Below the door of a benchtop furnace sits a housing for its controls. In mm: x from centre, y back from the front frame's face, z above the bench.

- Front frame, 1.5 thick: two slots 5 wide at x ±187.5, z 127 to 147.5
- Base: underside at z 15, screws from below at x ±170, y 14
- Feet, 30 across, at x ±185, y 55
- Door above: lower edge z 196, front y -55; the housing lines up with its front and with the 420 wide cabinet
- Control panel: a tray 371 wide, put in from behind and welded to the housing, seen through 368 x 127 from z 33 to 160
- Keys and switch are pushed with up to 4 N
- For service it comes off forwards on its leads after two screws, with the furnace's front over the bench's edge
- Wiped with 70% ethanol
- Yearly number: 400

The housing must look like part of the front, yet come off with two screws. I bend it from one laser-cut sheet of 1.5 mm DC01, weld it and powder coat it.

Its face lies at y = -55 mm, flush with the door, and its top at z = 190 mm leaves 6 mm below the door. The side walls turn inwards at the frame and rest on it, so a push on the keys goes straight into the frame. These returns stop at x = ±189 mm, but their hooks stand 3 mm further in. That leaves 372 mm for the 371 mm tray on its way in, 0.5 mm a side.

Each return carries a hook, 14 mm high with a 5 mm ear on top. The 19 mm hook enters the 20.5 mm slot, then the housing is lifted and the ear stands behind the frame with 0.5 mm of play.

The bottom flange reaches under the base to y = 24 mm, short of the feet. Its two screws keep the housing up. Without them it drops about 5 mm and draws off.

CAD program (build123d, mm):

```python
"""Console."""

from build123d import *

LEFT = (-1, 0, 0)
RIGHT = (1, 0, 0)
BACK = (0, 1, 0)
DOWN = (0, 0, -1)
UP = (0, 0, 1)
ON, UNDER = (Align.CENTER, Align.CENTER, Align.MIN), (Align.CENTER, Align.CENTER, Align.MAX)
CUT, BOTH = Mode.SUBTRACT, (-1, 1)


def at(x, y, z, way):
    return Location(Plane((x, y, z), z_dir=way))


T, R = 1.5, 1.5  # thickness, inner bend radius
BEND, SEAM = T + R, 0.2
CLEAR = 4
HALF = 210
FOOT = 15
RIM = 24
SKIRT = FOOT - T  # the console reaches under the base
LEDGE, PROUD = 190, 55
HOOK_X, HOOK_Z, HOOK_W, HOOK_L, HOOK_EAR, HOOK_PLAY = 189, 140, 14, 10, 5, 0.5  # the console hooks up behind the front frame
BAY_X, BAY_Z = 184, (33, 160)
SKIN_Y = -PROUD + T
CONSOLE_SCREWS = [at(s * 170, 14, SKIRT, DOWN) for s in BOTH]


def block(a, b, mode=Mode.ADD):
    """A box between two corners."""
    with Locations((Vector(a) + Vector(b)) / 2):
        Box(*(abs(p - q) for p, q in zip(a, b)), mode=mode)


def holes(places, d, depth=12):
    with Locations(*places):
        Cylinder(d / 2, depth, align=UNDER, mode=CUT)


def flange(edge, width, flat, angle=90, ears=(0, 0)):
    """Bends a flange up from `edge` (on the outer face: x along it, y outward) and returns its far edge."""
    axis = edge * Pos(Z=BEND)
    revolve(Face.make_rect(width, T, Plane(edge * Pos(Z=T / 2) * Rot(X=90))), axis.x_axis, angle)
    root = axis * Rot(X=angle) * Pos(Z=-BEND)
    with Locations(root * Pos((ears[1] - ears[0]) / 2, flat / 2)):
        Box(width + sum(ears), flat, T, align=ON)
    return root * Pos(Y=flat)


def pan(a, b, inward, legs):
    """A sheet whose outer face lies between two corners, with flanges {edge: height}; later ones cover the ends of earlier ones."""
    inward, middle, size = Vector(inward), (Vector(a) + Vector(b)) / 2, Vector(b) - Vector(a)
    for way in legs:
        middle, size = middle - Vector(way) * BEND / 2, size - Vector([abs(v) for v in way]) * BEND
    block(middle - size / 2, middle + size / 2 + inward * T)
    ends = {}
    for way, height in legs.items():
        along = Vector(way).cross(inward)
        ears = [BEND if side in ends else R - SEAM if side in legs else 0 for side in (tuple(-along), tuple(along))]
        edge = Location(Plane(middle + Vector(way) * abs(size.dot(Vector(way))) / 2, along, inward))
        ends[way] = flange(edge, abs(size.dot(along)), height - BEND, ears=ears)
    return ends


with BuildPart() as console:
    ends = pan((-HALF, -PROUD, SKIRT), (HALF, -PROUD, LEDGE), BACK, {UP: PROUD, DOWN: PROUD + RIM, LEFT: PROUD - BEND, RIGHT: PROUD - BEND})
    for s in BOTH:
        flange(ends[s, 0, 0], LEDGE - SKIRT - 2 * BEND, HALF - BEND - HOOK_X)
        flange(Location(Plane((s * HOOK_X, -T, HOOK_Z), (0, 0, -s), BACK)), HOOK_W, HOOK_L, ears=(HOOK_EAR, 0)[::s])
    block((-HALF, T, HOOK_Z + HOOK_W / 2), (HALF, T + HOOK_PLAY, LEDGE), CUT)
    block((-BAY_X, -PROUD, BAY_Z[0]), (BAY_X, SKIN_Y, BAY_Z[1]), CUT)
    holes(CONSOLE_SCREWS, CLEAR)

result = console.part
```
